Inside a robot joint, this piece holds the rear ends of three planet pins and takes the output's tilt into a second bearing. Depths run rearward from the output flange's rear face, where it seats. The flange centres it with a 14.49 mm pilot, 1.3 mm high, and has three M2.5 threads at 12.5 mm radius, midway between the pins. The 4 mm pins stand at 12 mm radius and end at 10.45 mm. Each carries a planet of 18.55 mm diameter, whose teeth end at 6.6 mm and whose 9 mm hub runs on; with its washers it needs 8.2 mm. The bearing, 35 mm bore and 5 mm wide, lies from 6.95 mm and must let the carrier slide. A 12 mm rotor hub turns in the middle from 8.25 mm, and the rotor's web passes at 11.1 mm inside 16 mm diameter and 12.4 mm outside 22 mm. Loads are 333 N a pin and 0.92 kN on the bearing. Grease must not get past to the motor. 20,000 a year.

The planets nearly fill the circle, so what holds this piece off the flange is the metal left between them: three wedge-shaped posts between planet rooms of 9.6 mm radius. They carry the screws, with about 1.3 mm of wall beside each 2.8 mm hole. That calls for 7075-T6. I turn bearing seat and pilot bore from bar in one chucking, then mill rooms and pin seats in one set-up.

Behind the planets a 3 mm plate holds the pins. Their seats are 4.03 mm, so the carrier drops over three standing pins and is bonded. A 0.7 mm ledge, with a 3.5 mm vent, shuts each pin in.

The same plate closes the grease room. Its bore leaves 0.2 mm round the rotor hub, and its middle is dished to clear the web. The bearing seat is 34.98 mm, which lets the carrier slide and grow when warm. The screw heads sink into 4.8 mm counterbores.

CAD program (build123d, mm):

```python
"""Rear carrier. Its plate, in the sealed carrier bearing, shuts the greased gear room off from the motor.

+z points to the rear; the output flange's rear face, from which the depths run, lies at z = 8.05 (CARRIER_Z).
"""

import math
from build123d import *

EDGE = 0.2  # edge break
LEAD = 0.3  # lead-in of seats and spigots
M2_5 = (2.5, 0.45, 2.05, 2.8)
FLANGE_D = 33
BOLT_CIRCLE = 12
OUTPUT_BEARING = (30, 42, 7)  # 6806-2RS
CARRIER_BEARING = (35, 44, 5)  # 6707-2RS
BEARING_Z = 1
CARRIER_SLIP = 0.02  # the carrier floats endwise in its bearing, and has room to warm
CLIP_Z = BEARING_Z + OUTPUT_BEARING[2]
PLANET_ANGLES = [60 + 120 * k for k in range(3)]
POST_ANGLES = [120 * k for k in range(3)]
PIN_D, PIN_L, PIN_Z = 4, 13.8, 4.7  # DIN 5402-3 needle roller, h5
WASHER_T = 0.5
PLANET_L = 7
PLANET_PLAY = 0.2
CARRIER_Z = CLIP_Z + 0.05
PLATE_Z = CARRIER_Z + 2 * WASHER_T + PLANET_L + PLANET_PLAY
CARRIER_END_Z = 19.3
CARRIER_STEP_Z = 14.8
CARRIER_DISH_D, CARRIER_DISH_Z = (15.6, 19), 18.6
HUB_D = 12
HUB_GAP = 0.2  # gap seal round the rotor's hub
PLANET_ROOM_R = 9.6
POST_BORE = 14.5
POST_SCREW_CIRCLE = 12.5
POST_SCREW_Z = 16.7
POST_COUNTERBORE = 4.8
PIN_SLIP = 0.03  # in the carrier
PIN_END_PLAY = 0.1
PIN_DRILL = 3.5  # through: it vents the seats, and leaves the ledges that shut the pins in
ON_BASE = (Align.CENTER, Align.CENTER, Align.MIN)


def polar(radius, angle):
    return radius * math.cos(math.radians(angle)), radius * math.sin(math.radians(angle))


def around(radius, angles, z=0):
    """Places on a circle, each with its x pointing outward."""
    return [Location((*polar(radius, a), z), a) for a in angles]


def broken(corners):
    """The (diameter, z) points of a profile whose corners (diameter, z[, chamfer]) have their chamfers cut."""
    points = []
    for k, (d, z, *size) in enumerate(corners):
        for other in (corners[k - 1], corners[(k + 1) % len(corners)]) if size else ():
            share = size[0] / math.hypot((other[0] - d) / 2, other[1] - z)
            points.append((d + (other[0] - d) * share, z + (other[1] - z) * share))
        if not size:
            points.append((d, z))
    return points


def half_section(*corners):
    """The sketch that is revolved about Z, from corners (diameter, z[, chamfer])."""
    with BuildSketch(Plane.XZ) as section:
        with BuildLine():
            Polyline([(d / 2, z) for d, z in broken(corners)], close=True)
        make_face()
    return section.sketch


def facing_front(places):
    return [place * Rot(180, 0, 0) for place in places]


CARRIER_SEAT_D = CARRIER_BEARING[0] - CARRIER_SLIP
CARRIER_BORE = HUB_D + 2 * HUB_GAP
PIN_FLOOR_Z = PIN_Z + PIN_L + PIN_END_PLAY
CARRIER_OUTSIDE = [(FLANGE_D, CARRIER_Z, EDGE), (FLANGE_D, CARRIER_STEP_Z), (CARRIER_SEAT_D, CARRIER_STEP_Z), (CARRIER_SEAT_D, CARRIER_END_Z, LEAD)]
CARRIER_DISH = [(CARRIER_DISH_D[1], CARRIER_END_Z), (CARRIER_DISH_D[0], CARRIER_DISH_Z), (CARRIER_BORE, CARRIER_DISH_Z, LEAD)]
CARRIER_INSIDE = [(CARRIER_BORE, PLATE_Z), (POST_BORE, PLATE_Z), (POST_BORE, CARRIER_Z, EDGE)]

with BuildPart() as carrier:
    revolve(half_section(*CARRIER_OUTSIDE, *CARRIER_DISH, *CARRIER_INSIDE), Axis.Z)
    with Locations(around(BOLT_CIRCLE, PLANET_ANGLES, CARRIER_Z)):
        Cylinder(PLANET_ROOM_R, PLATE_Z - CARRIER_Z, align=ON_BASE, mode=Mode.SUBTRACT)
    with Locations(facing_front(around(BOLT_CIRCLE, PLANET_ANGLES, PLATE_Z))):  # the ledges shut the pins in
        CounterSinkHole((PIN_D + PIN_SLIP) / 2, PIN_D / 2 + LEAD, PIN_FLOOR_Z - PLATE_Z, 90)
        Hole(PIN_DRILL / 2)
    with Locations(around(POST_SCREW_CIRCLE, POST_ANGLES, CARRIER_END_Z)):
        CounterBoreHole(M2_5[3] / 2, POST_COUNTERBORE / 2, CARRIER_END_Z - POST_SCREW_Z)

result = carrier.part
```
